The receptacle half of a 1000 V solar connector needs a housing. All positions are along its axis from x = 0, where the gland nut stops; the mate comes from +x.

- Front face at x = 37.5; sleeve 12 mm; round bore 8.1 mm, 23 mm deep; mouth 9.7 mm, 5 mm deep.
- Mate: 8.0 mm nose, 22.5 mm long; fitted O-ring about 10.3 mm over, in a 7.4 mm groove, 2.6 mm inside the face.
- Mate's latch arms, at ±y: 4 mm wide, 12.4 mm long, tips 7.1 to 7.7 mm from the axis; barbs reach 8.7 mm from the axis and catch 8 mm inside the face. Hold 50 N; fingers must reach the barbs.
- Pin contact, from the rear: 5.4 mm collar, x = 8.7 to 13.1; 4.0 mm pin beyond.
- Its spring sleeve: 7.5 mm free, front at x = 3.2; tangs within 7 mm to x = 8.5.
- Gland: M14 × 1.5 nut; 10 mm seal flange, front at x = −6.5; clamp ring's collar at x = −9.5.
- Outdoors, −40 to +85 °C. 500,000 a year.

I mould it in flame-retardant PA6, with a core from each end meeting at the bore's floor. That floor, 1.2 mm thick with a 4.2 mm hole, stops the pin's collar, and a 5.6 mm bore behind it keeps the pin straight.

The mouth squeezes the O-ring by a fifth. It flares to 10.6 mm over its last 1.2 mm, wider than the fitted ring, so the ring isn't cut on entry.

Two slots, 4.4 mm wide, reach 8.0 mm from the axis, so the barbs must bend in by 0.7 mm and then catch by as much. Behind each 7.5 mm bridge a window, 6 mm long, lets the barb spring out and a finger press it. The body is cut back behind the windows to make room for the fingertip. The bridges' catch faces lean by 15°, so a pull draws the barbs outwards.

The bore is round as asked, so it doesn't stop a nose that is turned by a quarter turn. On a plain sleeve the arms of such a plug pass outside, it goes fully home and no barb holds the 50 N, so it can part under load and arc, and the missing click is the only warning. So the sleeve has a stop at the face on its top and its bottom (±z), 8 mm wide, 1.5 mm thick and reaching 9 mm from the axis. Turned arms strike the stops with the plug still 12.4 mm out, and the bore stays round.

The model, in FreeCAD:

```python
"""Barrel housing."""

import math
import FreeCAD as App
import Part
from FreeCAD import Vector

DRAFT, CORE_DRAFT = 1, 0.6
BODY_D, BODY_FLATS, SLEEVE_D, WAIST_D = 18, 9, 12, 10
COLLAR_L, WAIST_X, POCKET_Y, RIB = 1.2, 6, 7, 1.5
RAMP_W, RAMP_RISE = 8.6, 2.5
THREAD_D = 14
THREAD_L = 9.5
SEAT_D, SEAT_X, CRIMP_ROOM_D, CRIMP_ROOM_X = 10.4, -6.5, 8.2, -2.5
CLIP_SEAT_D, CLIP_X, TANG_ROOM_D = 7.4, 3.2, 7  # the retaining sleeve's seat and the step that it stands on
CATCH_X, GUIDE_D, GUIDE_L = 8.7, 5.6, 6  # the rear of the pin's collar, the bore that guides the collar, and the undrafted length at the bottom of the mate's bore
ENTRY_D = 4.2
LIP_L = 1.2
HOOK = 15  # barb and bridge lean alike, so that a pull draws the latch shut
FACE_X, BARREL_WAIST_END, BARREL_RAMP = 37.5, 9.5, 2.8
MOUTH_D, MOUTH_L, BORE_D, BORE_L = 9.7, 5, 8.1, 23  # the bore is round, to take any standard nose
MOUTH_LEAD_D, MOUTH_LEAD_L = 10.6, 1.2  # wider than the fitted O-ring
BRIDGE_L, WINDOW_L, WINDOW_Y, THUMB_L, THUMB_DEEP = 7.5, 6, 5.25, 2.5, 2
SLOT_Y, SLOT_T, SLOT_W, SLOT_LEAD = 5.7, 2.3, 4.4, 0.4
STOP_W, STOP_T = 8, 1.5  # the stops that keep out a mate turned by a quarter turn
FLOOR_X = FACE_X - BORE_L
CONTACT_EDGE = 0.3
END_PLAY = 0.2


def outline(*points):
    """A closed polygon through (x, y, z) points."""
    corners = [Vector(*p) for p in points]
    return Part.makePolygon(corners + corners[:1])


def half_section(*steps):
    """Half the section of a round body along x, from (x, diameter) steps."""
    return Part.Face(outline((steps[0][0], 0, 0), *[(x, d / 2, 0) for x, d in steps], (steps[-1][0], 0, 0)))


def turned(section):
    """The round body that a section sweeps about the x axis."""
    return section.revolve(Vector(0, 0, 0), Vector(1, 0, 0), 360)


def drafted(d, length):
    """The wide end of a cored bore."""
    return d + 2 * length * math.tan(math.radians(CORE_DRAFT))


def pocket(x0, x1, y0, y1, web=0):
    """A room that is cored from above and below, and opens both ways from the parting."""
    ends = []
    for z in (web / 2, web / 2 + BODY_D / 2):
        grow = z * math.tan(math.radians(DRAFT))
        ends.append(outline((x0 - grow, y0 - grow, z), (x1 + grow, y0 - grow, z),
                            (x1 + grow, y1 + grow, z), (x0 - grow, y1 + grow, z)))
    room = Part.makeLoft(ends, True, True)
    return room.fuse(room.mirror(Vector(0, 0, 0), Vector(0, 0, 1)))


def housing_body(length, waist_end, ramp):
    """Threaded stub, collar, waist between two side walls, and the flatted body in front."""
    relief = turned(half_section((0, BODY_D + 1), (length, BODY_D + 1)))
    relief = relief.cut(Part.makeBox(length, 2 * BODY_D, BODY_FLATS, Vector(0, -BODY_D, -BODY_FLATS / 2)))
    relief = relief.cut(turned(half_section((0, SLEEVE_D), (length, SLEEVE_D))))

    # ramps from the waist up to the sleeve
    low, high = SLEEVE_D / 2 - 2 * RAMP_RISE, SLEEVE_D / 2 + RAMP_RISE
    y = -RAMP_W / 2
    wedge = Part.Face(outline((waist_end - ramp, y, low), (waist_end + 2 * ramp, y, high), (waist_end - ramp, y, high)))
    wedge = wedge.extrude(Vector(0, RAMP_W, 0))

    relief = relief.fuse(pocket(1, waist_end, -POCKET_Y, POCKET_Y, RIB))
    relief = relief.fuse(wedge).fuse(wedge.mirror(Vector(0, 0, 0), Vector(0, 0, 1))).removeSplitter()
    cone = (BODY_D - WAIST_D) / (WAIST_X - COLLAR_L)
    relief = relief.cut(turned(half_section((-1, BODY_D + cone * (COLLAR_L + 1)), (WAIST_X, WAIST_D), (length, WAIST_D))))

    body = turned(half_section((-THREAD_L, THREAD_D - 1), (0.5 - THREAD_L, THREAD_D), (0, THREAD_D), (0, BODY_D - 0.6),
                               (0.3, BODY_D), (length, BODY_D)))
    return body.cut(relief).removeSplitter()


def gland_bore():
    """Seal seat, crimp room, and the retaining sleeve's seat and room."""
    return ((-THREAD_L, SEAT_D + 0.1), (SEAT_X, SEAT_D), (SEAT_X, drafted(CRIMP_ROOM_D, CRIMP_ROOM_X - SEAT_X)), (CRIMP_ROOM_X, CRIMP_ROOM_D),
            (CRIMP_ROOM_X + 1, CLIP_SEAT_D), (CLIP_X, CLIP_SEAT_D), (CLIP_X, TANG_ROOM_D), (CATCH_X - END_PLAY, TANG_ROOM_D - 0.4))


def barrel_bore():
    guide, stop, mouth = CATCH_X + CONTACT_EDGE, FLOOR_X - LIP_L, FACE_X - MOUTH_L
    return half_section(*gland_bore(), (guide, GUIDE_D), (stop, GUIDE_D), (stop, ENTRY_D), (FLOOR_X, ENTRY_D), (FLOOR_X, BORE_D),
                        (FLOOR_X + GUIDE_L, BORE_D), (mouth, drafted(BORE_D, mouth - FLOOR_X - GUIDE_L)), (mouth, MOUTH_D),
                        (FACE_X - MOUTH_LEAD_L, drafted(MOUTH_D, MOUTH_L - MOUTH_LEAD_L)), (FACE_X, MOUTH_LEAD_D))


def latch_slots():
    ends = []
    for x, grow in ((FACE_X - BRIDGE_L, 0), (FACE_X, BRIDGE_L * math.tan(math.radians(CORE_DRAFT)))):
        y0, y1, z = SLOT_Y - grow, SLOT_Y + SLOT_T + grow, SLOT_W / 2 + grow
        ends.append(outline((x, y0, -z), (x, y1, -z), (x, y1, z), (x, y0, z)))
    slot = Part.makeLoft(ends, True, True)

    # flared mouth
    wide, deep = SLOT_W / 2 + SLOT_LEAD, FACE_X - 2 * SLOT_LEAD
    flare = Part.Face(outline((deep, SLOT_Y, SLOT_W / 2), (deep, SLOT_Y, -SLOT_W / 2), (FACE_X, SLOT_Y, -wide), (FACE_X, SLOT_Y, wide)))
    slot = slot.fuse(flare.extrude(Vector(0, SLOT_T, 0))).removeSplitter()
    return slot.fuse(slot.mirror(Vector(0, 0, 0), Vector(0, 1, 0)))


def arm_stops():
    """Stops on the sleeve's top and bottom, which the arms of a turned mate strike."""
    ends = []
    for z in (1, BODY_D):
        shrink = (z - BODY_FLATS / 2) * math.tan(math.radians(DRAFT))
        rear, front, y = FACE_X - STOP_T + shrink, FACE_X + 1, STOP_W / 2 - shrink
        ends.append(outline((rear, -y, z), (front, -y, z), (front, y, z), (rear, y, z)))
    stop = Part.makeLoft(ends, True, True)
    stop = stop.common(turned(half_section((0, BODY_D), (FACE_X, BODY_D))))  # flush with the face and the round body
    return stop.fuse(stop.mirror(Vector(0, 0, 0), Vector(0, 0, 1)))


window = FACE_X - BRIDGE_L - WINDOW_L
housing = housing_body(FACE_X, BARREL_WAIST_END, BARREL_RAMP)

# thumb chamfer behind the windows
r = BODY_D / 2
thumb = Part.Face(outline((window, r - THUMB_DEEP, 0), (window + 0.5, r - THUMB_DEEP, 0),
                          (window + 0.5, r + THUMB_DEEP, 0), (window - 2 * THUMB_L, r + THUMB_DEEP, 0)))
housing = housing.cut(turned(thumb))

hook = pocket(-1, 0, -1, 2).rotated(Vector(0, 0, 0), Vector(0, 0, 1), -HOOK)
for room in (pocket(window, window + WINDOW_L, WINDOW_Y, BODY_D),
             hook.translated(Vector(window + WINDOW_L, SLOT_Y + SLOT_T, 0)),
             pocket(BARREL_WAIST_END + RIB, window - THUMB_L, WAIST_D / 2 - 0.3, POCKET_Y, RIB)):
    housing = housing.cut(room).cut(room.rotated(Vector(0, 0, 0), Vector(1, 0, 0), 180))

tube = half_section((BARREL_WAIST_END + BARREL_RAMP, WAIST_D), (FLOOR_X - 1, 2 * WINDOW_Y), (window - 1, 2 * WINDOW_Y))
housing = housing.fuse(turned(tube)).fuse(arm_stops()).removeSplitter()
housing = housing.cut(latch_slots())
housing = housing.cut(turned(barrel_bore()))

result = housing.removeSplitter()
Part.show(result)
```
